- Purpose: close the open side of a cell culture flask, let light through to the cells and carry the next flask in a stack.
- Measure from the flask's standing end (z = 0) and centreline.
- Body: medical polystyrene. Its flange is 40.0 mm wide to z = 36.2 and tapers to 17.8 at z = 57.5. A V groove runs 1.15 mm inside the flange's edge, 1.2 wide at the top, 0.3 at the bottom, 0.5 deep.
- The joint touches medium: no glue, no crevice, tight at 0.2 bar.
- Flask above: ribs 0.9 mm high in a ring 36.9 wide, from z = 1.4 to 48.6, with side gaps from z = 14.2 to 23.2. It may slide 1 mm at most.
- The viewed field ends at z = 47.6.
- A thumb presses with 50 N. Gamma sterilised, 4 to 60 °C.
- Yearly need: 2,000,000.

Welding without glue needs the same plastic on both sides, so the lid is medical polystyrene too, injection moulded with a flat 1.5 mm window.

A V ridge, 0.9 mm wide and 0.8 mm high, follows the body's groove. It centres the lid, then melts under ultrasound. Its section of 0.40 mm² fills the groove's 0.375 mm², and the lid sinks 0.3 mm until the faces meet on both sides.

Outside, a rim 0.6 mm high surrounds the window and leaves the ribs of the next flask about 0.4 mm of play on each side. The ring of ribs is shorter than the rim, so the rim alone would let that flask slide towards the neck. Two lugs, 1.5 mm long, stand in the ribs' side gaps, 0.3 mm from the rib ends, and stop it.

The gate is on a low domed boss on the inside at z = 48.4, at the edge of the viewed field. The rim also gives the mould something to eject by.

CAD program (FreeCAD, mm):

```python
"""Lid."""

import math

import FreeCAD as App
import Part
from FreeCAD import Vector

WIDTH, KNEE_Z, TOP_Z, SHOULDER_ANGLE, END_R, CORNER_R = 38.6, 36, 56.8, 27.5, 2.2, 1.8
EDGE_R = 0.3
FLANGE = 0.7
SIDE_GAP_Z = 18.7
SIDE_GAP_W = 9
GATE_Z = 48.4
GATE_D = 1
BOSS_D = 2.8
BOSS_H = 0.4
RIM_W, RIM_H, RIM_R, LID_DRAFT = 1.2, 0.6, 0.15, 3
LID_T = 1.5
STOP_W, STOP_L, STOP_PLAY = 1, 1.5, 0.3  # two lugs inside the rim, which the ribs of a stacked flask meet
WELD_INSET = 0.45
DIRECTOR_W = 0.9
DIRECTOR_H = 0.8
DIRECTOR_TIP = 0.1


def slope(angle):
    return math.tan(math.radians(angle))


def corners(inset):
    """The end, knee and top corner (x, z) of the right-hand walls at the seam, inset from their outside."""
    a = math.radians(SHOULDER_ANGLE)
    side = WIDTH / 2 - inset
    end = FLANGE + inset
    top = TOP_Z - inset
    shoulder = WIDTH / 2 * math.cos(a) + KNEE_Z * math.sin(a) - inset
    return [
        (side, end),
        (side, (shoulder - side * math.cos(a)) / math.sin(a)),
        ((shoulder - top * math.sin(a)) / math.cos(a), top),
    ]


def rounded(points, radii, y):
    """A closed wire at y through the corners (x, z), each rounded to its radius."""
    points = [Vector(x, y, z) for x, z in points]
    arcs = []
    for i, (p, r) in enumerate(zip(points, radii)):
        u = (points[i - 1] - p).normalize()
        v = (points[(i + 1) % len(points)] - p).normalize()
        half = u.getAngle(v) / 2
        reach = r / math.tan(half)
        middle = p + (u + v).normalize() * (r / math.sin(half) - r)
        arcs.append((p + u * reach, middle, p + v * reach))
    edges = []
    for i, (start, middle, end) in enumerate(arcs):
        edges.append(Part.LineSegment(arcs[i - 1][2], start).toShape())
        edges.append(Part.Arc(start, middle, end).toShape())
    return Part.Wire(edges)


def outline(inset, y):
    """The outline at the seam, inset from the walls' outside and moved to y."""
    right = corners(inset)
    end_r, corner_r = END_R - inset, CORNER_R - inset
    radii = [end_r, corner_r, corner_r, corner_r, corner_r, end_r]
    return rounded(right + [(-x, z) for x, z in reversed(right)], radii, y)


def drafted(y1, inset1, y2, inset2):
    """The solid between the outlines at y1 and y2."""
    return Part.makeLoft([outline(inset1, y1), outline(inset2, y2)], True, True)


def stop_section(hand, y, grow):
    """The section of a stop at y, grown all round."""
    x = hand * (WIDTH / 2 + FLANGE - RIM_W)
    z = SIDE_GAP_Z - SIDE_GAP_W / 2 + STOP_PLAY
    x1, x2 = x - STOP_W - grow, x + STOP_W + grow
    z1, z2 = z - grow, z + STOP_L + grow
    return rounded([(x1, z1), (x2, z1), (x2, z2), (x1, z2)], [EDGE_R + grow] * 4, y)


def ring(y, inset, wide, narrow, height):
    """A ridge of V section round the outline, which stands on the plane at y."""
    outer = drafted(y, inset - wide / 2, y + height, inset - narrow / 2)
    inner = drafted(y, inset + wide / 2, y + height, inset + narrow / 2)
    return outer.cut(inner)


rim_draft = RIM_H * slope(LID_DRAFT)
top_y = RIM_H + LID_T

rim = drafted(RIM_H, -FLANGE, 0, -FLANGE + rim_draft)
plate = drafted(RIM_H, -FLANGE, top_y, -FLANGE + LID_T * slope(LID_DRAFT))
lid = rim.fuse(plate).removeSplitter()

# The window lies sunk within the stacking rim. The two stops stand in the side gaps of the next flask's ribs.
window = drafted(0, RIM_W - FLANGE, RIM_H, RIM_W - FLANGE + rim_draft)
for hand in (-1, 1):
    stop = Part.makeLoft([stop_section(hand, 0, 0), stop_section(hand, RIM_H, rim_draft)], True, True)
    window = window.cut(stop)
lid = lid.cut(window).removeSplitter()
lid = lid.makeFillet(RIM_R, [e for e in lid.Edges if abs(e.CenterOfMass.y) < 1e-5])
floor = [f for f in lid.Faces if isinstance(f.Surface, Part.Plane) and abs(f.CenterOfMass.y - RIM_H) < 1e-5][0]
lid = lid.makeFillet(RIM_R, floor.Edges)

# The gate: a domed boss, and the pip at which it breaks off
dome_r = ((BOSS_D / 2) ** 2 + BOSS_H ** 2) / (2 * BOSS_H)
boss = Part.makeSphere(
    dome_r,
    Vector(0, top_y + BOSS_H - dome_r, GATE_Z),
    Vector(0, 1, 0),
    math.degrees(math.asin((dome_r - BOSS_H) / dome_r)),
    90,
    360,
)
pip = Part.makeCone(
    GATE_D / 2,
    GATE_D / 2 - DIRECTOR_H * slope(LID_DRAFT),
    DIRECTOR_H,
    Vector(0, top_y, GATE_Z),
    Vector(0, 1, 0),
)

# Energy director, as moulded
director = ring(top_y, WELD_INSET, DIRECTOR_W, DIRECTOR_TIP, DIRECTOR_H)

result = lid.multiFuse([boss, pip, director]).removeSplitter()
Part.show(result)
```
